Please design the rear cover over a motor's angle sensor; it keeps dust and splashes out. z = 0 is its open edge, heights are from the motor axis.

The metal bracket's face is at z -1.2. Between them lies a gasket, 1.5 free, to be squeezed by a fifth and no more. M3 threads wait in the bracket at (16, 26) and each quarter turn. Four other M3 screws, at (-16.4, 26) and each quarter turn, have their heads sunk in pockets of the bracket's face. These pockets are open to the outside and reach 3.1 inward from the screws' axes, so the gasket must seal inside them. The body is 59.6 square; its corners must stay open for mounting screws at (±24.75, ±24.75). The sensor is 46.4 across and reaches z 15.9, with loose wires above that need holding at one point. Total length 30 at most.

A socket goes on the top flat at height 29.8, centred at x -8.5, z 13.6. It needs an opening 6 along by 13.6 across, a flat seat 16.6 x 21 for a seal squeezed to 1.1, and two 1.7 tapping screws at (-5, -6.8) and (5, 6.8), along and across. 50,000 a year.

It is a deep box with bosses and a side opening, which suits injection moulding: PBT-GF30, 2 mm walls, 0.5° of draft, and a slide for the window.

The cover is 22 long, which leaves 4 over the sensor's highest point for the wires. Two prongs inside the end wall, 2.3 apart, form a fork into which the wires are glued.

Squeeze must not depend on how hard the screws are tightened. Round each M3 hole a 5.6 stop stands 1.2 proud and meets the bracket, so the gasket ends at 1.2. Stops 1.1 high do the same under the socket. The M3 heads sit on ledges at z 16, in notches open to the corners, so M3 x 22 screws get 4.8 of thread.

Draft would tilt the top flat, so a pad brings the socket's seat level at 29.8. An inner boss gives the socket's rear screw enough plastic, and the thick corners are cored.

The part in build123d (millimetres):

```python
"""Encoder cover."""

from build123d import *

BODY_SIDE = 59.6
FLUTE_DEPTH = 10.2
FLUTE_R = 5
GASKET_Z = 56.8
COVER_Z = 58
LEDGE_Z = 74
END_Z = 80
COVER_L = END_Z - COVER_Z
MOULD_DRAFT = 0.5
BODY_SCREW, COVER_SCREW = (-16.4, 26), (16, 26)
M3_CLEAR = 3.4
POCKET_ROOM, NOTCH_ROOM, NOTCH_R, LOBE_WALL = 3.1, 4.2, 3.2, 1.5
COVER_WALL = 2
COVER_STOP_D = 5.6
CLIP_Y, CLIP_GAP = 10, 2.3  # the harness, of irradiated 105 C PVC wire, is glued into a fork in the cover
SOCKET_X = -8.5
SOCKET_Z = 71.6
PAD_Y = 29.8
SEAL = (16.6, 21, 4)
WINDOW = (6, 13.6, 2.8)
SOCKET_STOP_D, SOCKET_STOP_H = 3.4, 1.1
SOCKET_SCREWS = [(-5, -6.8), (5, 6.8)]


def pinwheel(spot):
    x, y = spot
    return [(x, y), (-y, x), (-x, -y), (y, -x)]


def rounds(d, z0, z1, spots=((0, 0),), bore=0, taper=0, mode=Mode.ADD):
    """Discs or rings between two heights."""
    with BuildSketch(Plane.XY.offset(z0)) as circles:
        with Locations(*spots):
            Circle(d / 2)
            if bore:
                Circle(bore / 2, mode=Mode.SUBTRACT)
    extrude(circles.sketch, z1 - z0, taper=taper, mode=mode)


def holes(d, z0, z1, spots=((0, 0),), taper=0):
    rounds(d, z0, z1, spots, taper=taper, mode=Mode.SUBTRACT)


def drafted(sketch, height, angle, mode=Mode.ADD):
    """Extrudes a sketch, with walls that close in away from it."""
    plane = Plane(sketch.faces()[0])
    for face in sketch.faces():
        with BuildPart() as prism:
            extrude(face, height, dir=plane.z_dir)
            walls = [wall for wall in prism.faces() if abs(wall.normal_at().dot(plane.z_dir)) < 0.5]
            draft(walls, plane, angle if height > 0 else -angle)
        add(prism.part, mode=mode)


def sink(sketch, depth, angle):
    drafted(sketch, -depth, angle, Mode.SUBTRACT)


def fluted(side):
    """The body's section: a square whose corners are fluted for the mounting screws."""
    with BuildSketch() as section:
        Rectangle(side, side)
        with GridLocations(side, side, 2, 2):
            RectangleRounded(2 * FLUTE_DEPTH, 2 * FLUTE_DEPTH, FLUTE_R, mode=Mode.SUBTRACT)
        fillet([v for v in section.vertices() if max(abs(v.X), abs(v.Y)) > side / 2 - 0.01], 1)
    return section.sketch


def notches(spot, room, radius):
    """Four notches round the heads of a pinwheel of screws, open to the flat and to the flute."""
    size, (x, y) = 22, spot
    shift = size / 2 - room
    with BuildSketch() as cuts:
        with Locations(*pinwheel((x + shift * x / abs(x), y + shift))):
            RectangleRounded(size, size, radius)
    return cuts.sketch


def cover_room():
    """The inside of cover and gasket; the wall passes inside all eight screws."""
    with BuildSketch() as room:
        Rectangle(BODY_SIDE - 2 * COVER_WALL, BODY_SIDE - 2 * COVER_WALL)
        add(notches(COVER_SCREW, NOTCH_ROOM + LOBE_WALL, NOTCH_R + LOBE_WALL), mode=Mode.SUBTRACT)
        add(notches(BODY_SCREW, POCKET_ROOM + LOBE_WALL, POCKET_ROOM + LOBE_WALL), mode=Mode.SUBTRACT)
        fillet(room.vertices().sort_by(lambda v: abs(v.X * v.Y))[-4:], 2.5)
        fillet(room.vertices().sort_by(lambda v: max(abs(v.X), abs(v.Y)))[-8:], 1.2)
    return room.sketch


PAD = Plane((SOCKET_X, PAD_Y, SOCKET_Z - COVER_Z), x_dir=(0, 0, 1), z_dir=(0, 1, 0))  # the receptacle's seat on the cover


def cover_core():
    along, across = SOCKET_SCREWS[1]
    with BuildPart() as core:
        drafted(cover_room(), COVER_L - COVER_WALL, MOULD_DRAFT)
        fillet(core.edges().group_by(Axis.Z)[-1], 0.6)
        with BuildSketch(Plane.XY.offset(PAD.origin.Z + along - 2)):  # boss for the receptacle's rear screw
            with Locations((SOCKET_X + across, PAD_Y)):
                RectangleRounded(4, 9.2, 1)
        extrude(amount=COVER_L, mode=Mode.SUBTRACT)
        with Locations((SOCKET_X, CLIP_Y, COVER_L - COVER_WALL)), GridLocations(CLIP_GAP + 1.1, 0, 2, 1):
            Box(1.1, 4, 3, align=(Align.CENTER, Align.CENTER, Align.MAX), mode=Mode.SUBTRACT)
    return core.part


def cover_window():
    with BuildPart() as window:
        with BuildSketch(PAD) as opening:
            RectangleRounded(*WINDOW)
            with Locations((3.5, -5)):  # coring
                RectangleRounded(5, 6, 1)
        drafted(opening.sketch, -9, 1)
        with Locations(PAD), Locations(*SOCKET_SCREWS):
            Cylinder(0.7, 2 * 3.8)
    return window.part


ledge = LEDGE_Z - COVER_Z
with BuildPart() as cover:
    drafted(fluted(BODY_SIDE), COVER_L, MOULD_DRAFT)
    with BuildSketch(Plane.XY.offset(COVER_L), mode=Mode.PRIVATE) as steps:
        add(notches(COVER_SCREW, NOTCH_ROOM, NOTCH_R))
    sink(steps.sketch, COVER_L - ledge, 1)
    fillet(cover.edges().filter_by_position(Axis.Z, ledge + 1, COVER_L - 1), 0.9)
    fillet(cover.edges().group_by(Axis.Z)[-1], 0.6)
    with BuildSketch(PAD):
        RectangleRounded(*SEAL)
    extrude(amount=-1)
    with BuildSketch(PAD), Locations(*SOCKET_SCREWS):  # the screws clamp on stops, which squeeze seal and gasket by a fifth
        Circle(SOCKET_STOP_D / 2)
    extrude(amount=SOCKET_STOP_H)
    rounds(COVER_STOP_D, GASKET_Z - COVER_Z, 0, pinwheel(COVER_SCREW))
    add([cover_core(), cover_window()], mode=Mode.SUBTRACT)
    holes(M3_CLEAR + 0.2, GASKET_Z - COVER_Z, ledge, pinwheel(COVER_SCREW), MOULD_DRAFT)
    under_pad, *others = pinwheel(BODY_SCREW)  # coring
    holes(4.4, 0, 6, [under_pad], MOULD_DRAFT)
    holes(4.4, 0, COVER_L - COVER_WALL, others, MOULD_DRAFT)

result = cover.part
```
